The black face of a pet robot's camera head hides the electronics, passes the light of four 850 nm lamps, and turns 45° upward about the centre of a ball-shaped shell of 69.7 mm inner radius. Seen from that centre, the shell's window is 55 mm wide and reaches from 13.4° below the lens to 73.4° above, and no edge may show in it; wheel wells stand in the lower shell from 24.4 mm to each side, and reach 35.4 mm ahead at their top, with corners rounded to 2 mm. Behind the face sit a lens ring (14.4 mm, with a 16.2 mm sleeve) at the middle, a lamp and a motion sensor of 10 mm at 16.8 mm to each side, a 6 mm microphone 14.5 mm up, and a 6 × 10 mm laser about 30 mm up that points 25° down; a circuit board lies 60 mm ahead of the axis and a carrier 54 mm, for 50,000 robots a year.

Polycarbonate with an infrared-passing black dye lets the infrared lamps shine through the wall, so they need no holes. The face is a sphere of 69.2 mm radius, which runs 0.5 mm inside the shell, with a 1.6 mm wall.

Its height follows from the travel. Raised by 45°, the window sees down to 58.4° below the lens, and at level up to 73.4° above. I take 60° and 77°, and 59 mm of width, to keep the edges covered. The lower corners are cut away for the wheel wells, 0.7 mm outside the wells' outline at their top: the cuts start 23.7 mm to each side, and their inner front corners are rounded to 2.7 mm to follow the wells. At full tilt these corners come near the window's edge, and the shell covers them by about 1.4 mm. Square cuts from 22.5 mm would leave only 0.2 mm covered, and across the 0.5 mm gap they would show to anyone who looks down at the robot.

Bosses at the back seat the ring, lamp, sensor and microphone, and take two screws for the board and four for the carrier. The laser lies in a sloping pocket, and a groove in the roof of its hole lets the whole beam out. The polished half of the mould forms only the face, and the gate is at a side edge, under the shell.

The model, in FreeCAD:

```python
"""Visor. Moulded in black PC that passes infrared, so that the four infrared LEDs shine through it."""

import math
import FreeCAD as App
import Part
from FreeCAD import Vector

LEFT = Vector(1, 0, 0)
BACK = Vector(0, 1, 0)
FRONT = Vector(0, -1, 0)
SIDES = (1, -1)
DRAFT, DEEP_DRAFT = 1, 0.6
SMALL_PILOT = 1.75
SMALL_BOSS = 4.6
AXLE_Y = -14.5
WHEEL_SLOT_X, WHEEL_SLOT_L = (25.5, 40), 39.6
COLLAR_T = 1.1
VISOR_R, VISOR_T, VISOR_HALF_W, VISOR_SPAN = 69.2, 1.6, 29.5, (-60, 77)
LENS_RING_D = 14.4
GLASS_DEPTH = 67.6
LAMP_X = 16.8
LAMP_D = 10
RING_SLEEVE_D = 16.2
RING_SHOULDER = 0.1
MIC_Z, MIC_HOLE, MIC_D, MIC_DEPTH = 14.5, 1.3, 6, 64.2
LASER_Z = 30.2
LASER_HOLE = 4.7
LASER_D = 6
LASER_DEPTH, LASER_RISE, LASER_DIP, BEAM_WAY = 56.1, 2.7, 25, 3
LIGHT_DEPTH = 60
LIGHT_SCREWS = [(11, -10.5), (-11, 10.5)]
CARRIER_DEPTH = 54
CARRIER_SPIGOT = 0.6
CARRIER_SCREWS = [(s * 26.2, z) for z in (-10.5, 10.5) for s in SIDES]


def lean(length, draft=DRAFT):
    return length * math.tan(math.radians(draft))


def boss(tip, way, d, length, draft=DRAFT):
    """A drafted round boss that points along way and is d across at its tip."""
    return Part.makeCone(d / 2 + lean(length, draft), d / 2, length, tip - way * length, way)


def bore(mouth, way, d, depth, draft=0):
    """A hole that runs along way and is d across at its mouth."""
    if draft:
        return Part.makeCone(d / 2, d / 2 - lean(depth, draft), depth, mouth, way)
    return Part.makeCylinder(d / 2, depth, mouth, way)


def polygon(points):
    return Part.Face(Part.makePolygon(points + points[:1]))


def pilot(mouth, way, d, depth):
    """The cored hole of a thread-forming screw, with its lead-in."""
    half = [(0, 0), (d / 2 + 0.3, 0), (d / 2, 0.3), (d / 2 - lean(depth, DEEP_DRAFT), depth), (0, depth)]
    pin = polygon([Vector(r, 0, z) for r, z in half]).revolve(Vector(0, 0, 0), Vector(0, 0, 1), 360)
    pin.Placement = App.Placement(mouth, App.Rotation(Vector(0, 0, 1), way))
    return pin


def block(x, y, z):
    """A square block between the ends of three spans."""
    return Part.makeBox(*(abs(b - a) for a, b in (x, y, z)), Vector(min(x), min(y), min(z)))


def span(middle, size):
    return middle - size / 2, middle + size / 2


def fore(x, z, depth):
    """A point of the head."""
    return Vector(x, -depth, z)


def rim(r, x):
    return Vector(x, math.sqrt(r * r - x * x), 0)


def laser_seat():
    """A drafted upright slot that widens towards the front."""
    near, far = LASER_DEPTH - 4.5, LASER_DEPTH + 9.5
    r = (LASER_D + 2.6) / 2
    wide = r + lean(far - near)
    low, high = span(LASER_Z + LASER_RISE, 5)
    core = polygon([fore(-r, low, near), fore(r, low, near), fore(wide, low, far), fore(-wide, low, far)])
    parts = [core.extrude(Vector(0, 0, high - low))]
    for z, axis in ((high, FRONT), (low, BACK)):
        half = polygon([fore(0, z, near), fore(r, z, near), fore(wide, z, far), fore(0, z, far)])
        parts.append(half.revolve(fore(0, z, near), axis, 180))
    return parts[0].multiFuse(parts[1:]).removeSplitter()


inner = VISOR_R - VISOR_T

seats = [boss(fore(0, 0, LIGHT_DEPTH), BACK, RING_SLEEVE_D + 2.6, 9)]
for s in SIDES:
    seats.append(boss(fore(s * LAMP_X, 0, LIGHT_DEPTH + 1), BACK, LAMP_D + 2.6, 8))
for x, z in LIGHT_SCREWS:
    seats.append(boss(fore(x, z, LIGHT_DEPTH), BACK, SMALL_BOSS, 8))
for x, z in CARRIER_SCREWS:
    seats.append(boss(fore(x, z, CARRIER_DEPTH - CARRIER_SPIGOT), BACK, SMALL_BOSS, 11))
seats.append(boss(fore(0, MIC_Z, MIC_DEPTH - 2.5), BACK, MIC_D + 2.4, 6))
seats.append(block(span(0, 3), (-MIC_DEPTH + 2.5, -68), (8.8, MIC_Z - 3.5)))
seats.append(laser_seat())
seats = seats[0].multiFuse(seats[1:]).removeSplitter()
seats = seats.common(Part.makeSphere(VISOR_R - 1))

outside = [rim(VISOR_R, x) for x in (-VISOR_HALF_W, 0, VISOR_HALF_W)]
inside = [rim(inner, x) for x in (VISOR_HALF_W - 0.08, 0, 0.08 - VISOR_HALF_W)]
profile = Part.Face(Part.Wire([
    Part.Arc(*outside).toShape(),
    Part.LineSegment(outside[2], inside[0]).toShape(),
    Part.Arc(*inside).toShape(),
    Part.LineSegment(inside[2], outside[0]).toShape(),
]))
profile.rotate(Vector(0, 0, 0), Vector(1, 0, 0), 180 - VISOR_SPAN[1])
visor = profile.revolve(Vector(0, 0, 0), Vector(1, 0, 0), VISOR_SPAN[1] - VISOR_SPAN[0])

room = 2 * (COLLAR_T + 0.7)
for s in SIDES:  # the skirt clears the wheel wells, and follows their rounded corners to stay hidden at full tilt
    well = block(
        span(s * sum(WHEEL_SLOT_X) / 2, WHEEL_SLOT_X[1] - WHEEL_SLOT_X[0] + room),
        span(AXLE_Y, WHEEL_SLOT_L + room),
        (-70, -30),
    )
    well = well.makeFillet(2.7, [e for e in well.Edges if e.BoundBox.ZLength > 39])
    visor = visor.cut(well)
visor = visor.fuse(seats).removeSplitter()

cuts = [
    boss(fore(0, 0, GLASS_DEPTH + RING_SHOULDER), FRONT, RING_SLEEVE_D + 0.05, 9, DEEP_DRAFT),
    bore(fore(0, 0, LIGHT_DEPTH), FRONT, LENS_RING_D + 0.1, 10),
]
for s in SIDES:
    cuts.append(bore(fore(s * LAMP_X, 0, LIGHT_DEPTH), FRONT, LAMP_D + 0.3, 9, DEEP_DRAFT))
cuts.append(bore(fore(0, MIC_Z, MIC_DEPTH), BACK, MIC_D + 0.1, 3))
cuts.append(bore(fore(0, MIC_Z, MIC_DEPTH), FRONT, MIC_HOLE, 4))

# The laser lies against the sloping roof of its pocket, and points at the floor
dip = math.radians(LASER_DIP)
barrel = fore(0, LASER_Z + LASER_RISE, LASER_DEPTH)
beam = Vector(0, -math.cos(dip), -math.sin(dip))
cuts.append(bore(barrel, beam * -1, LASER_D + 0.06, 8))
cuts.append(boss(barrel + Vector(0, 1.2, 0.25), FRONT, LASER_D, 8))
cuts.append(bore(fore(0, LASER_Z, LASER_DEPTH - 5), FRONT, LASER_HOLE + 0.2, 13.5, DEEP_DRAFT))

# a groove in the hole's roof passes the whole beam
up = Vector(0, -math.sin(dip), math.cos(dip))
a = barrel - LEFT * (BEAM_WAY / 2)
b = barrel + LEFT * (BEAM_WAY / 2)
groove = Part.Face(Part.Wire([
    Part.Arc(a, barrel + up * (BEAM_WAY / 2), b).toShape(),
    Part.LineSegment(b, b - up * 1.5).toShape(),
    Part.LineSegment(b - up * 1.5, a - up * 1.5).toShape(),
    Part.LineSegment(a - up * 1.5, a).toShape(),
]))
cuts.append(groove.extrude(beam * 5))

for x, z in LIGHT_SCREWS:
    cuts.append(pilot(fore(x, z, LIGHT_DEPTH), FRONT, SMALL_PILOT, 5.5))
for x, z in CARRIER_SCREWS:
    cuts.append(pilot(fore(x, z, CARRIER_DEPTH - CARRIER_SPIGOT), FRONT, SMALL_PILOT, 7))
for tool in cuts:
    visor = visor.cut(tool)

result = visor.removeSplitter()
Part.show(result)
```
